A robot's upper arm is a square tube. At each end this piece joins it to a flat plate, at the shoulder and at the elbow, so two are needed a year.

- Tube: 25.4 mm square. Cross holes lie 7 mm from its end: one for an M4 bolt in the middle, and one for a 4 mm spring pin 7.5 mm to each side.
- Plates: four M3 threads each, 14 mm apart in the direction of bending and 9 mm across it, centred on the tube. The narrower plate reaches 17 mm to each side in the direction of bending.
- Worst load: a bending moment of 16.8 N m when the shoulder stalls, about an axis parallel to the cross holes.
- The tube must come off for repair, and the joint may not work loose as the arm reverses.
- Dry, indoors.

The moment reverses, so clamping alone would slip in time. The two pins take it in shear: 16.8 N m / 15 mm is 1120 N a pin, or 560 N in each cheek. On 2 mm sheet and a 4 mm pin that is 70 MPa, which 5052 bears. The bolt only closes the joint.

The piece is a bent U, 25.6 inside, so the tube slides in. Bolt and pins sit 11 above the plate. The tube's end then stands 4 up and clears the M3 heads, which reach 3.7. The cheeks are 16 high, which leaves 3 of metal above each pin. They slope down to 8 at the ends and stiffen the base against bending.

The base reaches 17 on one side and 24 on the other. Prying over an edge 17 from the middle, the worse M3 screws take about 300 N each. The pin holes are drilled through both cheeks together, so that they line up.

The part in CadQuery (millimetres):

```python
"""Girder foot."""

import cadquery as cq

CLEAR = {2: 2.3, 2.5: 2.8, 3: 3.4, 3.5: 3.8, 4: 4.5, 6: 6.6}
THICK = 2
FORK_PLAY = 0.2  # a bent U is this much wider than what slides into it
GIRDER_HOLES = (14, 9)
BRIDGE_W = 34
GIRDER_W = 25.4
GIRDER_FOOT_H = 16
GIRDER_FOOT_TOE = 24
GIRDER_BOLT_Z = 11
GIRDER_PIN_D = 4
GIRDER_PIN_X = 7.5
SIDES = (-1, 1)


def channel_block(width, radius):
    """A block as long as the foot, standing on z = 0, its two long bottom edges rounded."""
    return (
        cq.Workplane("XY")
        .box(2 * GIRDER_FOOT_TOE, width, GIRDER_FOOT_H, centered=(True, True, False))
        .edges("|X and <Z")
        .fillet(radius)
    )


GIRDER_PINS = [(s * GIRDER_PIN_X, GIRDER_BOLT_Z) for s in SIDES]

heel, side, knee = -BRIDGE_W / 2, GIRDER_W / 2, GIRDER_FOOT_H / 2
span = GIRDER_W + FORK_PLAY

# the cheeks run out as gussets
gussets = (
    cq.Workplane("XZ")
    .polyline([
        (heel, 0),
        (GIRDER_FOOT_TOE, 0),
        (GIRDER_FOOT_TOE, knee),
        (side, GIRDER_FOOT_H),
        (-side, GIRDER_FOOT_H),
        (heel, knee),
    ])
    .close()
    .pushPoints([(0, GIRDER_BOLT_Z)])
    .circle(CLEAR[4] / 2)
    .pushPoints(GIRDER_PINS)
    .circle(GIRDER_PIN_D / 2)
    .extrude(GIRDER_W, both=True)
)

foot = (
    channel_block(span + 2 * THICK, 2 * THICK)
    .cut(channel_block(span, THICK).translate((0, 0, THICK)))
    .intersect(gussets)
    .faces("<Z")
    .workplane(origin=(0, 0, 0))
    .rarray(*GIRDER_HOLES, 2, 2)
    .hole(CLEAR[3])
)

result = foot
```
